- Carries one fixed arm of a serving robot, from the inner steel frame out through the plastic body. 200 a year.
- Datum: the shoulder axis and the outer face of the frame's end plate.
- The end plate has a central 22 mm hole, four M6 threads 24 mm above, below, before and behind the axis, and one 6 mm dowel hole 38.5 mm above the axis.
- The arm's plate sits 95 mm out. It is 9.53 mm thick, with a 40 mm central cable hole, four 6.6 mm holes on a 77 mm circle at 45 degrees, and 6 mm dowel holes 38.5 mm above and below the axis.
- The body's hole is 108 mm across, its centre 2 mm below the axis. The body may rise by up to 3.7 mm in moist air.
- A white trim ring, 90.4 mm inside, 99 mm outside and 4.76 mm thick, shows next to the arm.
- A guest leaning on a corner of the full tray turns the arm about the axis with 130 N m. Both arms must stand at the same angle.
- One 3 mm cable passes through. The outside is visible.

Nearly every feature is round about one axis, so the boss is turned from an aluminium 6061-T6 billet, then drilled in a jig and painted on the outside only. The pilot, the holes and both clamped faces stay bare, as a coat of paint would jam the close fits.

It is 98 mm across, which leaves 3 mm above and 7 mm below in the body's hole. A 64 mm bore runs in from the arm's end to a 10 mm floor. It saves weight and lets a key reach the four M6 screws that hold the floor to the frame. A 14 mm hole passes the cable.

A 22 mm pilot, 4 mm long, centres the boss, and one dowel sets its angle. If that dowel took all 130 N m, it would see 3.4 kN, or 119 MPa of shear. At the arm's end two dowels share the torque, and four M6 threads 14 mm deep clamp the plate.

The last 5.2 mm is turned down to 90 mm, so the trim ring sits loosely there and is never squeezed by the joint. A shallow groove runs round the outside 25 mm from the arm.

The part in CadQuery (millimetres):

```python
"""Shoulder boss. z runs outward along the shoulder axis from the outer face of the frame's end plate; y is up."""

import cadquery as cq

SIDES = (1, -1)
CLEAR = {3: 3.4, 4: 4.5, 5: 5.5, 6: 6.6, 8: 9}  # clearance holes
PITCH = {3: 0.5, 4: 0.7, 5: 0.8, 6: 1, 8: 1.25}
TAP_DRILL = {3: 2.5, 4: 3.3, 5: 4.2, 6: 5, 8: 6.8}
ARM_X = 290
BOSS_D = 98
BOSS_STEP_D = 90
BOSS_BORE = 64
BOSS_FLOOR = 10
TRIM_T = 5.2
BOSS_PCD, BOSS_FOOT_PCD, BOSS_PILOT_D, BOSS_PILOT_L, BOSS_CABLE_D = 77, 48, 22, 4, 14
DOWEL_D = 6
DOWEL_SUNK = 10
SEAM_IN, SEAM_W, SEAM_DEEP = 25, 0.9, 0.5  # the seam round the boss, from the arm's inner face
BEAM_HALF = 195


def tapped_hole(places, m, depth):
    """A blind thread at the places in hand, drilled three pitches deeper."""
    return places.cboreHole(TAP_DRILL[m], m, depth, depth + 3 * PITCH[m])


def dowel_hole(places):
    return places.cboreHole(DOWEL_D - 0.2, DOWEL_D, DOWEL_SUNK + 1.5, DOWEL_SUNK + 2)


def turned(*profile):
    """A solid of revolution about z, from its (radius, z) corners."""
    return cq.Workplane("XZ").polyline(profile).close().revolve(360, (0, 0, 0), (0, 1, 0))


DOWELS = [(0, s * BOSS_PCD / 2) for s in SIDES]  # both clock the arm on the boss; the upper one and the pilot clock the boss on the frame
BOSS_L = ARM_X - BEAM_HALF

outer, step, bore, pilot, cable = (d / 2 for d in (BOSS_D, BOSS_STEP_D, BOSS_BORE, BOSS_PILOT_D, BOSS_CABLE_D))
boss = turned((cable, -BOSS_PILOT_L), (pilot - 0.5, -BOSS_PILOT_L), (pilot, 0.5 - BOSS_PILOT_L), (pilot, 0), (outer - 1, 0), (outer, 1), (outer, BOSS_L - TRIM_T), (step, BOSS_L - TRIM_T),
              (step, BOSS_L - 0.5), (step - 0.5, BOSS_L), (bore, BOSS_L), (bore, BOSS_FLOOR), (cable, BOSS_FLOOR))

floor = cq.Workplane("XY", origin=(0, 0, BOSS_FLOOR))
end = cq.Workplane("XY", origin=(0, 0, BOSS_L))
foot = cq.Workplane("YX", origin=(*DOWELS[0], 0))

boss = boss.copyWorkplane(floor).polarArray(BOSS_FOOT_PCD / 2, 0, 360, 4).hole(CLEAR[6], BOSS_FLOOR)
boss = tapped_hole(boss.copyWorkplane(end).polarArray(BOSS_PCD / 2, 45, 360, 4), 6, 14)
boss = dowel_hole(boss.copyWorkplane(end).pushPoints(DOWELS))
boss = dowel_hole(boss.copyWorkplane(foot).pushPoints([(0, 0)]))

seam = (
    cq.Workplane("XY", origin=(0, 0, BOSS_L - SEAM_IN))
    .circle(outer)
    .circle(outer - SEAM_DEEP)
    .extrude(SEAM_W)
)
boss = boss.cut(seam)

result = boss
```
